The whole 40 t trencher hangs from this piece. It is the neck between the lifting tower and the lifting lugs.

Datum: the tower's top plate, 780 by 700 mm, with a 300 mm hole in the middle. At 1,400 mm above it comes a round cap, 610 mm across and 40 mm thick, with a 60 mm hole in the middle. On that stand two lugs, each 490 mm wide and 60 mm thick, centred 130 mm either side of the axis. The lift pin is 190 mm above the cap's underside.

A snatch in the waves pulls with 1.2 MN at the pin, up to 5 degrees off upright. Eight ribs of a funnel are welded round the lowest 490 mm and are cut to suit you. It's in and out of the sea. We need one.

A round tube suits a pull that may lean any way, and gives the eight ribs the same seat all round.

The lugs set the diameter. The corners of their feet are √(245² + 160²) = 293 mm from the axis. A tube of 610 mm with a 20 mm wall lies between 285 and 305 mm, so those corners stand right over the wall. With a much smaller tube, the lugs' ends would overhang and bend the cap.

The section is π × 590 × 20 = 37,070 mm², so 1.2 MN gives 32 MPa. Leaning 5° adds 105 kN at 1.59 m above the foot, or 166 kN m; over 5.3 million mm³ that's another 31 MPa. About 63 MPa leaves plenty in S355 for the welds at both ends.

It is standard pipe, sawn square to 1,400 mm, so no plate has to be rolled for a single piece. Its top end is then bevelled outside at 45° all round, 18 mm deep, which leaves a 2 mm nose at the bore for the first run to melt through. The cap is welded on there from outside, right through the wall. A square end wouldn't do: the cap is flush with the tube, so a fillet has no seat outside, and the inside is out of reach once the cap is on. It has no holes: water comes and goes through the tower's plate, and air through the hole in the cap. Painted after welding.

The model, in CadQuery:

```python
"""Lift tube."""

import cadquery as cq

DIAMETER = 610
WALL = 20
LENGTH = 1400
WELD_NOSE = 2  # what the bevel under the cap leaves of the wall, at the bore

result = (
    cq.Workplane("XY")
    .circle(DIAMETER / 2)
    .circle(DIAMETER / 2 - WALL)
    .extrude(LENGTH)
    .faces(">Z")
    .edges(cq.selectors.RadiusNthSelector(-1))
    .chamfer(WALL - WELD_NOSE)  # for a full-penetration weld to the cap
)
```
